Water that leaks in a machine's base must be caught before it reaches the floor. Design the pan, for at least 4 litres.

It rests on a flat plastic floor, our zero height, between steel rails 25 high that leave 388 across and 525 front to back. Measure back from the front rail. Water inlets also drip over the rear rail, which fills the strip from 525 to the rear panel at 550, and that water must run into the pan. A drain box hangs over this strip, 33 above zero.

A float switch, 38 in diameter, is stuck to the pan's floor 136 right of centre, at 132. It trips at 4 mm depth. Overflow from above can bring 10 L/min. Square posts, 6 × 6 × 24, close the corners.

An M4 earth screw joins the front, 120 left of centre, and must stay dry when the pan is full. Yearly quantity 150.

The pan needs volume, and a path for drips that fall over the rear rail. It is 1 mm stainless 304, laser cut with its lips bent up; the floor beneath carries the water's weight, so thin sheet is enough.

At 380 × 515 it drops between the rails with 4 to 5 mm to spare. Lips 24 high give 378 × 513 × 23 = 4.5 litres. The switch trips after 0.8 litres, about 5 s at 10 L/min; the rest is reserve.

The rear lip runs on as an apron over the rail, to 0.5 mm from the rear panel. It rises 4 mm in 30, so drips run forward into the pan, and it fits between the rail's top at 25 and the drain box at 33.

The lips stop 6 mm short of each corner, where the posts are welded in. An ear lifts the earth nut's hole to 36 mm, above the brim.

CAD program (build123d, mm):

```python
"""Leak pan. Lies between the low rails, under regulators and hoses, with an apron under inlets and drain box; holds 4 litres.
The origin is the middle of its underside, 262.5 behind the front rail; y runs back."""

from math import hypot
from build123d import *

UP = (0, 0, 1)
BACK = (0, 1, 0)
TUBE = 25
FRONT_POST_Y = 185.5
REAR_POST_Y = 735.5
FRAME_BACK = REAR_POST_Y + TUBE / 2
FRAME_MID = (FRONT_POST_Y + REAR_POST_Y) / 2
LEAK_PAN_W = 380
LEAK_PAN_L = 515
LEAK_PAN_LIP = 24
LEAK_PAN_T = 1
PAN_EARTH, PAN_EAR = (-120, 36), 20  # the earth screw stands in an ear above the brim
APRON_Z = (27.5, 31.5)  # the pan's rear lip runs on over the rear rail, rising to the rear panel
TRAY_CORNER = 6
CLINCH_HOLE = {3: 4.2, 4: 5.4, 5: 6.4}


def at(point, way=UP, x_way=None):
    """The place at point whose z points along way."""
    return Plane(origin=point, x_dir=x_way, z_dir=way).location


def both_sides(half):
    """A symmetric outline from its right half, listed upward."""
    return half + [(-c[0], *c[1:]) for c in reversed(half) if c[0]]


def outline(corners, plane=Plane.XY):
    """A sketch through corners (u, v) or (u, v, radius)."""
    with BuildSketch(plane) as sketch:
        Polygon(*[c[:2] for c in corners], align=None)
        for u, v, radius in [c for c in corners if len(c) == 3]:
            fillet(sketch.vertices().sort_by_distance((u, v, 0))[0], radius)
    return sketch.sketch


def prism(corners, axis, start, end, mode=Mode.ADD):
    """An outline extruded along X (u, v = y, z), Y (x, z) or Z (x, y)."""
    plane = {"X": Plane.YZ.offset(start), "Y": Plane.XZ.offset(-end), "Z": Plane.XY.offset(start)}[axis]
    extrude(outline(corners, plane), end - start, dir=plane.z_dir, mode=mode)


def folded(path, thickness):
    """The section of a sheet along its middle line, bent at an inside radius of one thickness."""
    normals = [((a[1] - b[1]) / hypot(b[0] - a[0], b[1] - a[1]), (b[0] - a[0]) / hypot(b[0] - a[0], b[1] - a[1])) for a, b in zip(path, path[1:])]
    faces = {1: [], -1: []}
    for (u, v), m, n in zip(path, normals[:1] + normals, normals + normals[-1:]):
        reach, turn = thickness / 2 / (1 + m[0] * n[0] + m[1] * n[1]), m[0] * n[1] - m[1] * n[0]
        for side, corners in faces.items():
            corner = (u + side * reach * (m[0] + n[0]), v + side * reach * (m[1] + n[1]))
            corners.append(corner + ((thickness if side * turn > 0 else 2 * thickness,) if turn else ()))
    return faces[1] + faces[-1][::-1]


def boss(diameter, length, starts=((0, 0, 0),), way=UP, mode=Mode.ADD):
    with Locations(*[at(p, way) for p in starts]):
        Cylinder(diameter / 2, length, align=(Align.CENTER, Align.CENTER, Align.MIN), mode=mode)


def drill(diameter, depth, starts=((0, 0, 0),), way=UP):
    boss(diameter, depth, starts, way, Mode.SUBTRACT)


def span(size):
    return -size / 2, size / 2


def welded_tray(across, along, lip, t, apron=()):
    """Four lips bent up from a sheet; a square post is welded into each corner. Apron: how the rear lip runs on."""
    with BuildPart() as tray:
        for axis, (near, far), (start, end), tail in (("Y", across, along, ()), ("X", along, across, apron)):
            prism(folded([(near + t / 2, lip), (near + t / 2, t / 2), (far - t / 2, t / 2), *(tail or [(far - t / 2, lip)])], t), axis, start + TRAY_CORNER, end - TRAY_CORNER)
    return tray.part


x, z = PAN_EARTH
apron = list(zip(((LEAK_PAN_L - LEAK_PAN_T) / 2, FRAME_BACK - 0.5 - FRAME_MID), APRON_Z))
with BuildPart() as pan:
    add(welded_tray(span(LEAK_PAN_W), span(LEAK_PAN_L), LEAK_PAN_LIP, LEAK_PAN_T, apron))
    prism([(x + c[0], *c[1:]) for c in both_sides([(PAN_EAR / 2, LEAK_PAN_LIP), (PAN_EAR / 2, z + PAN_EAR / 2, 3)])], "Y", -LEAK_PAN_L / 2, LEAK_PAN_T - LEAK_PAN_L / 2)
    drill(CLINCH_HOLE[4], LEAK_PAN_T, [(x, -LEAK_PAN_L / 2, z)], BACK)

result = pan.part
```
